The rear of a robot's elbow housing is open, so that a motor and the harness can be reached. It needs a cover that swings with the elbow between two cheeks. Datum: the elbow axis, x forwards, z up, y across.

- Opening: a flat face at x = -50, nearly square with rounded corners, from y = -55 to 55 and z = -40 to 76. Its wall is 4.5 mm thick.
- M3 threads, 7 mm deep, at y = ±22, z = -28 and 64.
- A 2 mm foam seal on the face must end up 1.35 mm thick.
- Inside, a cable loop swings out to x = -62.
- Outside, the lower arm passes 106 mm from the elbow axis, and the cheeks stand at y = ±64.
- Flame retardant, and safe against knocks. 2,000 a year.

Two limits shape this cover: the cable loop inside, and the lower arm that passes close behind. I make it a shallow bowl, 20 mm deep, whose edges curve in towards the back. With the seal, its inner face lies at x = -68.9, about 7 mm behind the loop. Its outermost curve stays about 96 mm from the elbow axis, so it clears the lower arm by 10 mm. A square box of the same depth would reach 104 mm.

It is moulded in PC-ABS V0 with a 2.5 mm wall: tough, flame retardant, and easy to draw from the mould in this shape. The rim follows the housing's outline.

Four bosses, 9.8 mm across, carry the screws. Their heads sink into 6.2 mm wells, so nothing stands out towards the lower arm. Spacers, 5.2 mm across, reach 1.35 mm past the rim, land on the housing and set the foam's squeeze.

CAD program (CadQuery, mm):

```python
"""Arm cover. Its rim is drawn at x = -50; on the housing the whole cover sits 1.35 further back, on its spacers."""

import math
import cadquery as cq

CLEAR = {3: 3.4, 4: 4.5, 5: 5.5, 6: 6.6, 10: 11}
ARM_BACK = -50


def corners(at, a, b):
    """The corners of a rectangle a x b, anticlockwise."""
    return [(at[0] + i * a / 2, at[1] + j * b / 2) for i, j in ((1, -1), (1, 1), (-1, 1), (-1, -1))]


COVER_WALL, WELL_D = 2.5, 6.2
GASKET_GAP = 1.35
SPACER_D = 5.2
ARM_COVER_ROWS = [(-70, 46, -25, 62, 3.8), (-66, 50.5, -30, 67.5, 4), (-60, 53.3, -35, 72.5, (4.6, 4)), (ARM_BACK, 55, -40, 76, (5, 4))]
ARM_COVER_SCREWS, ARM_COVER_SEAT = corners((0, 18), 44, 92), 5


def section(at, half, low, high, n_low, n_high, draft):
    """A full oval across the X axis: n is 2 for an ellipse, 6 nearly square. The draft slopes its low and high sides inwards, away from y = 0."""
    points = []
    for k in range(25):
        c, s = math.cos(k * math.pi / 24), math.sin(k * math.pi / 24)
        n = n_high if c > 0 else n_low
        reach = (abs(c) ** n + abs(s) ** n) ** (-1 / n)
        y = half * reach * s
        z = (low + high) / 2 + ((high - low) / 2 - y * math.tan(math.radians(draft)) * min(n - 2, 1)) * reach * c
        points.append(cq.Vector(at, y, z))
    right = [cq.Vector(p.x, -p.y, p.z) for p in points[::-1]]
    parameters = [float(k) for k in range(25)]
    return cq.Wire.assembleEdges([cq.Edge.makeSpline(side, parameters=parameters) for side in (points, right)])


def flowing(rows, wall=0.0, draft=1.5, step=4):
    """A smooth solid through rows (place, half width, low, high, fullness), resampled on curves that never overshoot them."""
    rows = [(at, half - wall, low + wall, high - wall, *(n if isinstance(n, tuple) else (n, n))) for at, half, low, high, n in rows]
    rates = [[(v - u) / (b[0] - a[0]) for u, v in zip(a, b)] for a, b in zip(rows, rows[1:])]
    slopes = [rates[0], *([2 * p * q / (p + q) if p * q > 0 else 0 for p, q in zip(a, b)] for a, b in zip(rates, rates[1:])), rates[-1]]
    count, wires = round((rows[-1][0] - rows[0][0]) / step), []
    for i in range(count + 1):
        at = rows[0][0] + (rows[-1][0] - rows[0][0]) * i / count
        k = max(j for j in range(len(rows) - 1) if rows[j][0] <= at)
        h = rows[k + 1][0] - rows[k][0]
        t = (at - rows[k][0]) / h
        sizes = [(1 + 2 * t) * (1 - t) ** 2 * a + t * (1 - t) ** 2 * h * p + t * t * (3 - 2 * t) * b + t * t * (t - 1) * h * q
                 for a, b, p, q in zip(rows[k], rows[k + 1], slopes[k], slopes[k + 1])]
        wires.append(section(*sizes, draft))
    return cq.Workplane(obj=cq.Solid.makeLoft(wires))


def bosses(d, start, end, draft):
    """A round boss along X at each screw, d across at its end and wider by the draft at its start."""
    length = abs(end - start)
    cone = cq.Solid.makeCone(
        d / 2 + length * math.tan(math.radians(draft)), d / 2, length,
        cq.Vector(0, 0, 0), cq.Vector(0, 0, math.copysign(1, end - start)),
    )
    return (
        cq.Workplane("YZ", origin=(start, 0, 0))
        .pushPoints(ARM_COVER_SCREWS)
        .eachpoint(lambda loc: cone.moved(loc), useLocalCoordinates=True)
    )


back = ARM_COVER_ROWS[0][0]
seat = ARM_BACK - ARM_COVER_SEAT

hollow = flowing(
    [(at + shift, *sizes) for (at, *sizes), shift in zip(ARM_COVER_ROWS, (COVER_WALL, 1.5, 0.5, 0))],
    wall=COVER_WALL,
).cut(bosses(WELL_D + 3.6, back, ARM_BACK + 1, 1))

outside = flowing(ARM_COVER_ROWS).union(bosses(SPACER_D, ARM_BACK, ARM_BACK + GASKET_GAP, 1))

result = (
    outside
    .cut(bosses(WELL_D, back - 1, seat, 1))
    .cut(bosses(CLEAR[3], seat - 1, ARM_BACK + GASKET_GAP, 0.6))
    .cut(hollow)
)
```
